The cleaner would float without extra weight low in its body. Each side needs a piece that adds 1.9 N, within 5%, measured under water. That makes 40,000 a year.

It lies between the chassis and the motor box, which stands on it. Take the midpoint between that side's two chassis feet as datum. The feet are 55 mm apart, front to rear, and 15 mm across; a neck on each, 8.6 mm at its base, rises 1.5 mm. Two ribs level with the feet run front to rear, 30 and 70 mm inboard. The box's underside is 2 mm above feet and ribs.

There is room for 108 mm inboard, 28 mm outboard, 60 mm to the front and 73 mm to the rear. The place is flooded with chlorinated water and never dries fully.

With 2 mm of height fixed, the weight has to come from area. Steel is cheap for its density, and 316 stands chlorinated water without a coating. In water it counts for about 8.0 − 1.0 = 7 g/cm³.

A plate of 120 x 116 mm, less its holes, has 27.5 cm³: 27.5 x 7 = 193 g, or 1.9 N. It reaches 100 mm inboard of the feet and 20 mm outboard, so it rests on both ribs as well as both feet and can't rock under the box.

Two 9 mm holes drop over the necks and locate it without screws; the box holds it down. The holes lie evenly about the plate's long centre line, so the same plate turned half round fits the other side. It is pierced and blanked in one stroke, then tumbled to take off the burr. The corners have a 5 mm radius.

CAD program (FreeCAD, mm):

```python
"""Ballast, as it lies on the right side.

The origin is the middle of its underside, 40 mm inboard of the midpoint between the feet. X points outboard, Y to the rear and Z up.
BOX_FEET and BALLAST_X are measured from the cleaner's middle.
"""

import FreeCAD as App
import Part
from FreeCAD import Vector

BALLAST, BALLAST_THICK, BALLAST_X, BALLAST_HOLE = (120, 116), 2, 70, 9  # two of them trim the whole cleaner to about 1 N in water
BOX_FEET = [(110, -46), (110, 9)]
BALLAST_Y = (BOX_FEET[0][1] + BOX_FEET[1][1]) / 2
BALLAST_HOLES = [(x - BALLAST_X, y - BALLAST_Y) for x, y in BOX_FEET]


def make_ballast():
    length, width = BALLAST
    ballast = Part.makeBox(length, width, BALLAST_THICK, Vector(-length / 2, -width / 2, 0))
    corners = [e for e in ballast.Edges if abs(e.CenterOfMass.z - BALLAST_THICK / 2) < 1e-6]
    ballast = ballast.makeFillet(5, corners)
    holes = [Part.makeCylinder(BALLAST_HOLE / 2, BALLAST_THICK + 2, Vector(x, y, -1)) for x, y in BALLAST_HOLES]
    return ballast.cut(holes)


result = make_ballast()
Part.show(result)
```
